Under a long cover on a press body, one switch's lead passes an open slot with moving parts beneath it. Something has to hold that lead aside. Measure across from the slot's middle line and up from the flat on which the cover sits.

- Slot: 9 mm wide. The nearest moving part passes 9 mm below the flat.
- The cover's channel runs from −11.5 to 4.5 and is 13 high.
- Lead: 3 mm in diameter, on the negative side, already fitted with its connector, so it can't be threaded through a hole.
- Along the channel 60 mm are free.
- It must stay put under vibration and oil mist, and go in together with the cover.
- 300 a year.

A soft block that fills the channel needs no screw and can't drift sideways. It is cut from nitrile sheet, which stands oil, 6 mm thick along the channel and 16 wide.

Its height is 14.6 for a channel of 13, so the closed cover squeezes it by 0.8 at top and bottom where it stands on the flat. Glue holds it in the cover until then. Over the slot, 9 of its 16 mm have nothing under them: there it can hang 1.6 below the flat, which leaves 7.4 to the moving parts.

The lead's hole is centred at −6. A 3 mm lead then ends at −4.5, just at the slot's edge and not over it. The hole is 2.55 across, 15% under the lead, so it grips. A slit 2 mm wide runs from the hole down to the flat. The lead is pressed up through the slit into the hole while the cover is still held off the flat; a lead left lying on the flat would stay 3.5 below the hole's centre. The flat closes the slit once the cover is on.

CAD program (CadQuery, mm):

```python
"""Lead saddle. Keeps the front switch's lead clear of the open slot. X runs across from the slot's middle line, Y up from the flat and Z along the channel"""

import cadquery as cq

EDGE = 0.5
LEAD_IN = 1
DOG_X = 215.5
STRIP_X = 87
STRIP_W = 26
STRIP_H = 14.5
STRIP_WALL = 1.5
STRIP_ROOM_W = 16
SADDLE_T, SADDLE_NIP, LEAD_SQUEEZE = 6, 0.8, 0.15  # rubber saddles in the cover: squeezed by the nip at top and bottom, and by that share round the leads
SADDLES = {"mouth": (STRIP_X + 4, -3.5, 6, 3.5), "between": (DOG_X + 25, -6, 3, 5)}  # station, place across, size and height of the leads
LIMIT_D = 3
name = "between"

_, across, d, height = SADDLES[name]

lead = cq.Workplane("XY").moveTo(across, height).circle(d * (1 - LEAD_SQUEEZE) / 2).extrude(SADDLE_T)
slit = cq.Workplane("XY").moveTo(across, 0).rect(LIMIT_D - LEAD_IN, 2 * height).extrude(SADDLE_T)

block = (
    cq.Workplane("XY", origin=(STRIP_WALL - STRIP_W / 2, -SADDLE_NIP, 0))
    .box(STRIP_ROOM_W, STRIP_H - STRIP_WALL + 2 * SADDLE_NIP, SADDLE_T, centered=False)
    .edges("|Z")
    .fillet(EDGE)
    .cut(lead)
    .cut(slit)
)

result = block
```
